Design the cross member that carries a robot's pedestal in the frame of a welding cart. It spans a clear gap of 634 mm between two side rails and lies directly under a 6 mm steel deck. The rails are 40 mm high, and nothing may hang below them. The pedestal's side walls cross it 125 mm to either side of its middle. In an emergency stop they press on it with 2.0 kN together. On one of the two members, caster plates are also welded to the front face, between 163 and 273 mm from the middle. The cart needs two, so 600 are made a year.

This is a short beam with two loads. I take 40 × 40 × 2 mm square tube in S235, which fills the height between the deck and the rails' underside.

With 1.0 kN at each wall and the ends simply supported, the moment is 1,000 × 0.192 = 192 N m. The section modulus is 3.5 cm³, so the stress is about 54 MPa against a yield of 235. The deck welded on top only lowers it.

Both ends are sawn square, as the member butts against flat rail faces. At 634 mm it fills the gap, and its flat sides give the caster plates a straight edge to be welded to. It has no holes, so it fits either way round and in both places.

CAD program (FreeCAD, mm):

```python
"""Nose member."""

import FreeCAD as App
import Part
from FreeCAD import Vector

RAIL = 40
RAIL_WALL = 2
RAIL_R = 3
NOSE_X = 357


def rounded_bar(length, w, r):
    """Square bar along x from 0 to length, with its long edges rounded."""
    bar = Part.makeBox(length, w, w, Vector(0, -w / 2, -w / 2))
    long_edges = [e for e in bar.Edges if abs(e.Length - length) < 1e-6]
    return bar.makeFillet(r, long_edges)


nose_member = 2 * (NOSE_X - RAIL)

outer = rounded_bar(nose_member, RAIL, RAIL_R)
inner = rounded_bar(nose_member, RAIL - 2 * RAIL_WALL, RAIL_R - RAIL_WALL)

result = outer.cut(inner)
Part.show(result)
```
